- Job: the control surface along the trailing edge of a swept drone's right wing.
- Datum: the hinge line on the wing's upper face, swept 29.5°; x runs along it from the aircraft's centre line.
- Wing: 5 mm thick at the hinge; its square rear face lies 0.5 mm ahead of the line. Tape across the top is the hinge.
- Motion: 20° up and down.
- Propeller: its disc reaches 63.5 mm from the aircraft's centre line beside the inner end; keep 15 mm clear.
- Tip fin: inner face 424 mm from the centre line.
- Control horn: 1.5 mm plate at x 202.5, its foot 5 to 27 mm behind the hinge, let in from below up to 4.2 mm above the wing's underside.
- Both faces get 0.04 mm polyester film.
- Hinge moment: about 0.015 N m in cruise.
- 150 a year.

A light surface is less prone to flutter, so I rout it from foam sheet whose face serves as the top. It is 31.5 mm deep and tapers from 5 to 2 mm. That is about 41 cm³, or 6 g at 150 g/l. Centred 15 mm behind the hinge, this weighs on the servo with only 0.0009 N m; the rest of its work is against the air.

The front edge is bevelled by 30° below a 0.5 mm land. With the hinge on top, the lower edge swings toward the wing as the surface goes down; 30° leaves 10° in hand at full travel.

The inner end is cut fore and aft, 84 mm from the aircraft's centre line, which leaves 20 mm to the propeller. The outer end is square to the hinge and stops about 0.7 mm short of the fin.

The horn's slot is 1.5 mm wide and stops 0.8 mm under the top, so the upper face stays whole.

CAD program (CadQuery, mm):

```python
"""Right elevon.

x runs along the hinge line from the aircraft's centre line, y points forward and z up from the wing's underside; the hinge line lies at y = 0, z = 5.
"""

import math
import cadquery as cq

PLATE = 1.5
SPAN = 850
SWEEP = 29.5
ELEVON_CHORD = 32  # square to the hinge line
ELEVON_ROOT = 84
HINGE_GAP = 1
HINGE_Z, TRAILING_T = 5, 2  # thickness at the hinge and at the elevon's edge
BEVEL = 30
BEVEL_LAND = 0.5
FIN = 1
FILM = 0.04
LAND_Z = HINGE_Z - FILM
ARM_X = 200
ROD_JOG = 5
HORN_FOOT = (5, 27)
HORN_TOP = 4.2
COS, SIN = (f(math.radians(SWEEP)) for f in (math.cos, math.sin))
ELEVON_END = (SPAN / 2 - FIN - 0.5) / COS
HORN_X = ARM_X + ROD_JOG / 2
ELEVON_T = LAND_Z


def elevon_section():
    """(y, z) from the hinge round the top, the trailing edge and the underside to the bevel."""
    nose, heel = -HINGE_GAP / 2, -HINGE_GAP / 2 - (ELEVON_T - BEVEL_LAND) * math.tan(math.radians(BEVEL))
    return [(nose, ELEVON_T), (-ELEVON_CHORD, ELEVON_T), (-ELEVON_CHORD, HINGE_Z - TRAILING_T), (heel, 0), (nose, ELEVON_T - BEVEL_LAND)]


def elevon_plan():
    """Its root runs fore and aft; its outer end is square to the hinge."""
    nose, tail = -HINGE_GAP / 2, -ELEVON_CHORD
    return [((ELEVON_ROOT - tail * SIN) / COS, tail), (ELEVON_END, tail), (ELEVON_END, nose), ((ELEVON_ROOT - nose * SIN) / COS, nose)]


def make_right_elevon():
    plan = cq.Workplane("XY").polyline(elevon_plan()).close().extrude(ELEVON_T)
    section = cq.Workplane("YZ").polyline(elevon_section()).close().extrude(SPAN)
    slot = (
        cq.Workplane("XY")
        .center(HORN_X, -sum(HORN_FOOT) / 2)
        .slot2D(HORN_FOOT[1] - HORN_FOOT[0] + PLATE, PLATE, 90)  # for the horn
        .extrude(HORN_TOP)
    )
    return plan.intersect(section).cut(slot)


result = make_right_elevon()
```
